- Carries an electronic control hub on the side of a robot and ties a clear plastic plate to the aluminium post behind it.
- Datum: the hub's centre; x to the rear, z up. Plate and post have flush outer faces.
- M4 holes: in the plate at x −36, z ±44; in the post at x 14, z ±48.
- Other screws' heads stand 2.2 proud at (−18, −24), (14, 24) and (−50, −52).
- Hub: 143 x 103, 210 g, flat back. Four 3.4 mm holes on 128 x 88, in lugs 6 thick. A 65 g module may hang on it.
- Room: 72 down, 64 up.
- The robot's other side is a mirror image.
- Crashes reach 56 m/s².
- Two a year.

Hub and module pull with only 0.275 × 56 = 15 N in a crash, so PETG will do. The layout of the holes is the real task.

The panel is 146 x 120 and 7 thick. A 13 mm self-threading screw passes the hub's 6 mm lug and uses the full 7 in 2.3 mm holes. The M4 heads sink 2.4 deep, so the hub lies flat over them.

The proud screw heads underneath get 9 mm holes. I repeat these above and below the centre line. The panel is then symmetrical and, turned over, fits the other side, so there is one file and one spare.

Two large windows, 44 x 72 and 40 x 72, save plastic and printing time. The 48 mm web between them keeps the frame stiff. It prints flat, counterbores up, without support.

CAD program (OpenSCAD, mm):

```openscad
// Hub panel.
//
// Ties the clear plate to the post behind it and carries a hub. Turned over, it serves the other side.
//
// The origin lies on the panel's back, behind the hub's centre. x runs to the rear, y is the brief's z, and z points out to the hub.
// RAMP_SCREWS and GUIDE_SCREWS are in the robot's own y (to the rear) and z (up), where the hub's centre is at HUB_Y, HUB_Z.

$fn = 96;
eps = 0.01;

GRID = 8;  // pitch of the M4 holes
PRINT_CLEAR = 4.5;  // M4 through plastic
PILOT_29 = 2.3;
RAMP_SCREWS = [[-56, 84], [-24, 96]];
GUIDE_SCREWS = [[GRID, 124], [5 * GRID, 172]];
HUB_HOLES = [128, 88];
HUB_Y = 26;
HUB_Z = 148;
PANEL = [146, 120];
PANEL_T = 7;
PANEL_SINK = 2.4;
PANEL_BOLTS = [[-10, -44], [-10, 44], [5 * GRID, -48], [5 * GRID, 48]];  // the robot's own y, and z from the hub's middle

module at_corners(size) {
    for (a = [-1, 1], b = [-1, 1])
        translate([a * size[0] / 2, b * size[1] / 2])
            children();
}

module rounded_rectangle(size, r) {
    offset(r = r)
        square([size[0] - 2 * r, size[1] - 2 * r], center = true);
}

module counterbore_hole(r, bore_r, bore_depth, depth) {
    translate([0, 0, -depth - eps])
        cylinder(r = r, h = depth + 2 * eps);
    translate([0, 0, -bore_depth])
        cylinder(r = bore_r, h = bore_depth + eps);
}

module hub_panel() {
    heads = concat(GUIDE_SCREWS, [RAMP_SCREWS[1]]);
    difference() {
        linear_extrude(PANEL_T)
            difference() {
                rounded_rectangle(PANEL, 5);
                for (p = heads, k = [-1, 1])
                    translate([p[0] - HUB_Y, k * (p[1] - HUB_Z)])
                        circle(4.5);
                at_corners(HUB_HOLES)
                    circle(PILOT_29 / 2);
                translate([44, 0])
                    rounded_rectangle([44, 72], 6);
                translate([-46, 0])
                    rounded_rectangle([40, 72], 6);
            }
        for (p = PANEL_BOLTS)
            translate([p[0] - HUB_Y, p[1], PANEL_T])
                counterbore_hole(PRINT_CLEAR / 2, 4.2, PANEL_SINK, PANEL_T);
    }
}

hub_panel();
```
